Twenty a year are needed of a holder that keeps a spray can in place on a moving deck.

- The can's base is 100 × 150 mm. Full, it weighs 35 N, and it is lifted out upward for every refill.
- A 20 mm strap goes over the can and down past the middle of both long sides, then under the deck. It does the holding down; the holder only stops the can from sliding.
- The deck is flat, with two 4.5 mm holes on the can's long centre line, 55 mm each side of its middle. Nuts can be reached from below only.
- The deck is solid under the can's middle. Its nearest openings begin about 35 mm from that point.
- Spilled pesticide must run away and not stand under the can.

The deck carries the can's weight through the floor, and the strap holds the can down, so thin sheet is enough: 1.5 mm 5052, which folds well and resists spray, laser-cut and powder-coated after folding.

All four sides turn up to a 20 mm lip. Inside it measures 101 × 151 mm, half a millimetre clear of the can on each side, so the can drops in easily but can't slide. The corners are left open. That saves welding and lets liquid out.

A 76 mm hole in the floor drains the middle. Its 38 mm radius reaches just past the nearest deck openings, so a spill has a way down and not just a solid plate to sit on. It still leaves 15 mm of floor to the edge of each fixing hole.

Those two 4 mm holes take clinch studs, flush on top, so the can stands flat and the nuts go on from below.

The model, in CadQuery:

```python
"""Can tray."""

import cadquery as cq

PANEL_T = 1.5
TRAY_PLAY = 0.5
TRAY_LIP = 20
CAN = (100, 150, 250)
CAN_STUD = 55


CAN_TRAY_HALF = [size / 2 + TRAY_PLAY + PANEL_T for size in CAN[:2]]


def trough(plane, half, reach):
    """A floor with a lip bent up on two sides."""
    t = PANEL_T
    return (
        cq.Workplane(plane)
        .moveTo(0, 0)
        .lineTo(half - 2 * t, 0)
        .tangentArcPoint((half, 2 * t), relative=False)
        .lineTo(half, TRAY_LIP)
        .lineTo(half - t, TRAY_LIP)
        .lineTo(half - t, 2 * t)
        .tangentArcPoint((half - 2 * t, t), relative=False)
        .lineTo(0, t)
        .mirrorY()
        .extrude(reach, both=True)
    )


def tray(half_x, half_y, holes, d, drain):
    """Folded on four sides, with open corners and a hole in its floor."""
    t = PANEL_T
    return (
        trough("XZ", half_x, half_y - 2 * t)
        .union(trough("YZ", half_y, half_x - 2 * t))
        .copyWorkplane(cq.Workplane("XY", origin=(0, 0, TRAY_LIP)))
        .pushPoints(holes)
        .hole(d)
        .pushPoints([drain[:2]])
        .hole(drain[2])
    )


result = tray(*CAN_TRAY_HALF, [(0, side * CAN_STUD) for side in (1, -1)], 4, (0, 0, 76))
```
